A hardened and chromed 35 mm cross shaft runs in two self-aligning plain bearings, whose light fit on it can't be relied on to hold it endways. We need a stop on the shaft beside each bearing, on its inner side, to locate it.

Datum is the inner face of the bearing's ball. That face is a ring from 35 to about 40 mm in diameter and turns with the shaft. The bearing's housing begins 1.5 mm behind it. Going inward, an encoder ring starts at 24 mm. A frame tube lies 37 mm below the shaft's centre.

The shaft with its wheels weighs about 12 kg, and a knock at 3 g pushes it endways with some 350 N. The stop must be set by hand at assembly and be removable. Ten a year.

The simplest removable stop is a plain ring with a set screw. It is turned from C45, bored 35.04 mm to slide on the shaft, then tapped across and blackened.

At 22 mm long it fits the 24 mm up to the encoder ring with 2 mm to spare. The outside diameter is 55 mm, which clears the frame tube by about 10 mm. That makes the wall 10 mm thick, so an M8 × 10 set screw is fully engaged and ends about flush.

The shaft is too hard for the screw to bite, so the hold is friction. With the screw pressing at about 6 kN, friction on both sides of the shaft at 0.15 gives 1.8 kN, against the 350 N asked.

Its flat end face bears on the ball's narrow ring and stays 1.5 mm off the housing. The outer edges are chamfered 1 mm.

The model, in CadQuery:

```python
"""Shaft collar. z runs along the shaft; the origin is on its axis, in the middle of the collar, 11 mm from the end face that bears on the ball."""

import cadquery as cq

SHAFT_D = 35
SHAFT_PLAY = 0.04
COLLAR_D, COLLAR_L = 55, 22

hole = SHAFT_D + SHAFT_PLAY
outside = COLLAR_D
length = COLLAR_L

part = (
    cq.Workplane("XY")
    .circle(outside / 2)
    .extrude(length / 2, both=True)
    .faces("|Z")
    .edges()
    .chamfer(1)
    .cut(cq.Workplane("XY").circle(hole / 2).extrude(length, both=True))
    .cut(cq.Workplane("YZ").circle(8 / 2).extrude(outside))  # M8
)

result = part
```
